The operator of a hanging sack gripper steers it with both hands, or with one while pressing buttons. Design the handle.

- Datum: the middle of the gripper's rear face. This is an upright plane, 146 mm behind the line on which the gripper hangs. In it lie a 75 mm wide aluminium post and, on each side, the 20 mm wide end of a bar, 35 mm high. The handle is welded to all three, at the bars' mid-height.
- A flat button panel, 140 wide and 256 high, is welded on from the handle's foot to its top.
- A hose bundle is tied to the top, near the middle.
- Gloved hands need 60 mm beside the panel and a straight grip of at least 90 mm, 30 to 35 mm thick.
- Push or pull: 100 N at the top.
- Weight here tips the gripper: 1 kg at most.
- We'll make 80 a year.

A closed loop gives a grip on both sides, a top bar for the hoses and a foot to weld on, all from one tube. I use 32 x 3 mm in 6063, which weighs 0.7 kg; the same loop in steel would weigh 2 kg and tip the gripper.

On its centre line the loop is 300 wide and 240 high. That leaves 64 mm between panel and side bars, and the panel overlaps the centre lines of foot and top by 8 mm. The corners have a 70 mm radius, just over twice the tube's diameter, and leave 100 mm of straight grip.

The tube is bent soft and aged afterwards. It is bent without a mandrel, whose rod would stand where the tube's other end swings round at the last corner. At this radius a 3 mm wall doesn't fold; the corners only go slightly oval. Its ends meet with a 1 mm gap in the middle of the foot, against the post, where the weld closes them.

A 100 N push at the top puts 24 N m on the foot, about 13 MPa.

The part in CadQuery (millimetres):

```python
"""Handle. Origin: the middle of the foot's centre line, at the bars' mid-height and 16 mm behind the gripper's rear face; x runs across, y up, z forward to the post."""

import cadquery as cq

HANDLE_D = 32
HANDLE_WALL = 3
HANDLE_W = 300
HANDLE_H = 240
HANDLE_R = 70
HANDLE_GAP = 1  # its ends are butt welded against the post

path = (
    cq.Workplane("XY")
    .moveTo(HANDLE_GAP / 2, 0)
    .lineTo(HANDLE_W / 2 - HANDLE_R, 0)
    .tangentArcPoint((HANDLE_R, HANDLE_R))
    .lineTo(HANDLE_W / 2, HANDLE_H - HANDLE_R)
    .tangentArcPoint((-HANDLE_R, HANDLE_R))
    .lineTo(-HANDLE_W / 2 + HANDLE_R, HANDLE_H)
    .tangentArcPoint((-HANDLE_R, -HANDLE_R))
    .lineTo(-HANDLE_W / 2, HANDLE_R)
    .tangentArcPoint((HANDLE_R, -HANDLE_R))
    .lineTo(-HANDLE_GAP / 2, 0)
    .wire()
)

handle = (
    cq.Workplane("YZ")
    .workplane(offset=HANDLE_GAP / 2)
    .circle(HANDLE_D / 2)
    .circle(HANDLE_D / 2 - HANDLE_WALL)
    .sweep(path, transition="transformed")
)

result = handle
```
